A delivery robot has a motor inside each drive wheel. The wheel turns round this standing axle, which is held at one end only.

Positions are from the tyre's middle plane:
- Held from 55 to 87 inboard, in a rocker's channel 20 wide. The channel's floor and the clamp over it lie 8 below and 8 above the axis.
- Two bearings, 20 x 42 x 12, at 14 to 26 inboard and 19 to 31 outboard. Their outer rings are pressed into the turning parts.
- A shaft seal for 20 mm runs at 30 to 37 inboard.
- The wound stator has a 22 mm bore and a 6 mm keyway, and sits from 2 to 18 outboard. A 1 mm shim follows it.
- The stator's 6.5 mm lead starts on its inboard side and has to leave at the held end, past bearing and seal.
- Load: 190 N upward at the tyre, three times that on bumps; 12 N m peak motor torque.
- 400 a year.

Since the lead can't pass a turning bearing from outside, it has to run through the axle. An 11 mm bore from the held end takes the 6.5 mm lead with room for a rubber bush, and a 10 x 14 slot lets it in beside the stator.

What remains is strong enough. At the clamp's mouth 190 N on 55 mm is 10.5 N m, about 18 MPa on the flatted, bored section, and 55 MPa on bumps. C45 carries that easily.

Two flats, 16 apart, lie between channel and clamp and stop the axle turning under motor torque. A 26 mm collar gives the inner bearing one shoulder and the stator the other. The stator's seat is 22.02 for a press fit, with a 6 mm key slot. The journals are 19.985, so the bearings slide on: their inner rings stand still under a load that doesn't turn.

It is turned and bored from bar and then milled. The seats are ground in one setting, to keep them in line, and the axle is blackened.

The model, in build123d:

```python
"""Axle. z runs along it, outboard from the tyre's middle plane; on the robot -y points up."""

from build123d import *

TRACK = 410
CARRIER_Y = 134
CARRIER_WIDTH = 32
BEARING_BORE = 20
BEARING_W = 12
JOURNAL = BEARING_BORE - 0.015
INNER_SHOULDER, OUTER_SHOULDER, STATOR_SHOULDER = -14, 19, 2
SHIM_T = 1
STATOR_END = OUTER_SHOULDER - SHIM_T
AXLE_END, AXLE_FLAT_END = (CARRIER_Y + s * CARRIER_WIDTH / 2 - TRACK / 2 for s in (-1, 1))
AXLE_FLATS, AXLE_COLLAR_D, STATOR_SEAT_D, AXLE_BORE, AXLE_BORE_END = 16, 26, 22.02, 11, 0
KEY, KEY_Z, KEY_DEPTH = (6, 14), 10, 3.5  # DIN 6885
CABLE_EXIT, CABLE_EXIT_Z = (10, 14), -6.2
LOW = (Align.CENTER, Align.CENTER, Align.MIN)
LEFT = (0, -1, 0)


def half_section(points):
    """A turned outline of (radius, z), to be revolved about z."""
    with BuildSketch(Plane.XZ) as outline:
        with BuildLine():
            Polyline(*points, close=True)
        make_face()
    return outline.sketch


AXLE_OUTLINE = [(JOURNAL / 2 - 0.5, AXLE_END), (JOURNAL / 2, AXLE_END + 0.5),
                (JOURNAL / 2, INNER_SHOULDER), (AXLE_COLLAR_D / 2, INNER_SHOULDER), (AXLE_COLLAR_D / 2, STATOR_SHOULDER), (STATOR_SEAT_D / 2, STATOR_SHOULDER),
                (STATOR_SEAT_D / 2, STATOR_END - 0.3), (STATOR_SEAT_D / 2 - 0.3, STATOR_END), (JOURNAL / 2, STATOR_END),
                (JOURNAL / 2, OUTER_SHOULDER + BEARING_W - 0.5), (JOURNAL / 2 - 0.5, OUTER_SHOULDER + BEARING_W)]


def slot(z, size, y):
    """A round-ended slot along the axle, seen from -y."""
    with BuildSketch(Plane.XZ.offset(y)) as outline:
        with Locations((0, z)):
            SlotOverall(size[1], size[0], rotation=90)
    return outline.sketch


with BuildPart() as axle:
    bore = [(0, AXLE_BORE_END), (AXLE_BORE / 2, AXLE_BORE_END - 2), (AXLE_BORE / 2, AXLE_END)]  # the cable's way
    revolve(half_section([*bore, *AXLE_OUTLINE, (0, AXLE_OUTLINE[-1][1])]), Axis.Z)
    extrude(slot(CABLE_EXIT_Z, CABLE_EXIT, 0), amount=AXLE_COLLAR_D, dir=LEFT, mode=Mode.SUBTRACT)
    extrude(slot(KEY_Z, KEY, STATOR_SEAT_D / 2 - KEY_DEPTH), amount=10, dir=LEFT, mode=Mode.SUBTRACT)
    with Locations(*[(0, s * (AXLE_FLATS / 2 + 5), AXLE_END) for s in (-1, 1)]):
        Box(30, 10, CARRIER_WIDTH, align=LOW, mode=Mode.SUBTRACT)

result = axle.part
```
